The fan housing behind a servo motor hangs on its two side walls. For one wall: x outward from the motor's axis, y from the housing's middle, z rearward from its front edge; sizes in mm.
- Motor's rear face: z −4, with M8 screws at x 118, y ±30.
- Backing plate, 6.35 thick, behind that fixing: x 106 to 149.4, y ±72. It is open for air from x 129 outward, in three gaps 36 high at a pitch of 44.
- Upper and lower covers: feet with outer faces at y ±89.7, x 101 to 148, z 0 to 138.
- Fan plate screws: M8 at x 121, z 82, top and bottom.
- Fan air must pass forward into the duct beside the motor.
- Lifting: 270 N upward at z 90; assume one wall takes it all.
- Room: x 170. Yearly need: 800.

Lifting settles the material. The pull acts 94 mm behind the bolted face, so the front fixing sees 270 × 0.094 = 25 N m, or about 420 N on each screw at 60 mm spacing. The wall is therefore 2.28 mm S355, laser-cut and bent, and the backing plate stiffens it at the screws.

The bracket is folded in from the web itself, so no seam lies between wall and fixing. It is bent first, then the two flanges. Because it stands across the air's way, it has three windows of 16 × 36 mm, in line with the plate's gaps.

The flanges lie over the covers' feet, at y ±92 outside. The outer face is at x 154. All holes and windows are symmetrical about the middle, so the same piece, turned by half a turn, serves both sides.

The model, in OpenSCAD:

```openscad
// Fan side panel. A channel about its own middle, with a bracket folded in at the front that is bolted to the rear shield.

$fn = 96;
eps = 0.01;

FRONT_L = 92;
RING_L = 25;
HOUSING_L = 217;
REAR_L = 94;
RING_AT = FRONT_L;
HOUSING_AT = RING_AT + RING_L;
REAR_AT = HOUSING_AT + HOUSING_L;
BACK_AT = REAR_AT + REAR_L;
HEAVY_T = 2.28;
FAN_HOUSING_AT = 432;
FAN_HOUSING_END = 570;
SIDE_FACE = 154;
LEDGE_SCREW_Y = 121;
FAN_HALF = 92;
FAN_PANEL_LIP = 103;
FAN_SCREW_AT = 514;
BRACKET_HALF = 72;
BRACKET_LIP = 106;
BRACKET_END = 20;
BRACKET_SCREW_Y = 118;
BRACKET_SCREW_PITCH = 60;
// air windows
BRACKET_WINDOW = [16, 36];
BRACKET_WINDOW_R = 3;
BRACKET_WINDOW_Y = 137;
BRACKET_WINDOW_PITCH = 44;

FAN_HOUSING_L = FAN_HOUSING_END - FAN_HOUSING_AT;
SHEET_HOLE = 9.5;

FAN_HOLE = FAN_SCREW_AT - FAN_HOUSING_AT;
BRACKET_FACE = BACK_AT - FAN_HOUSING_AT;
FAN_PANEL_START = BRACKET_FACE + 2 * HEAVY_T;

// A sheet wrapped around a core, bent with an inner radius of one thickness.
module folded(thickness) {
    difference() {
        offset(r = 2 * thickness) children();
        offset(r = thickness) children();
    }
}

// The section of a side panel on the +x side, open towards the middle.
module channel_section(half, lip, thickness) {
    core_half = half - 2 * thickness;
    difference() {
        folded(thickness)
            polygon([
                [lip - thickness, -core_half],
                [SIDE_FACE - 2 * thickness, -core_half],
                [SIDE_FACE - 2 * thickness, core_half],
                [lip - thickness, core_half]
            ]);
        translate([lip - 10 * thickness, -half - 1])
            square([10 * thickness, 2 * half + 2]);
    }
}

// The section of the bracket, with z drawn along y.
module bracket_section(thickness) {
    core_face = BRACKET_FACE + 2 * thickness;
    intersection() {
        folded(thickness)
            polygon([
                [BRACKET_LIP - thickness, core_face],
                [SIDE_FACE - 2 * thickness, core_face],
                [SIDE_FACE - 2 * thickness, BRACKET_END + thickness],
                [BRACKET_LIP - thickness, BRACKET_END + thickness]
            ]);
        translate([BRACKET_LIP, BRACKET_FACE - 1])
            square([SIDE_FACE - BRACKET_LIP + 1, BRACKET_END - BRACKET_FACE + 1]);
    }
}

module bracket_openings() {
    for (side = [-1, 1])
        translate([BRACKET_SCREW_Y, side * BRACKET_SCREW_PITCH / 2])
            circle(d = SHEET_HOLE);
    for (i = [-1:1])
        translate([BRACKET_WINDOW_Y, i * BRACKET_WINDOW_PITCH])
            offset(r = BRACKET_WINDOW_R)
                square([BRACKET_WINDOW[0] - 2 * BRACKET_WINDOW_R,
                        BRACKET_WINDOW[1] - 2 * BRACKET_WINDOW_R], center = true);
}

module panel() {
    difference() {
        union() {
            translate([0, 0, FAN_PANEL_START + 1])
                linear_extrude(FAN_HOUSING_L - FAN_PANEL_START - 1)
                    channel_section(FAN_HALF, FAN_PANEL_LIP, HEAVY_T);
            rotate([90, 0, 0])
                linear_extrude(2 * BRACKET_HALF, center = true)
                    bracket_section(HEAVY_T);
        }
        translate([0, 0, BRACKET_FACE - eps])
            linear_extrude(HEAVY_T + 2 * eps)
                bracket_openings();
        translate([LEDGE_SCREW_Y, 0, FAN_HOLE])
            rotate([90, 0, 0])
                cylinder(d = SHEET_HOLE, h = 2 * FAN_HALF + 2, center = true);
    }
}

panel();
```
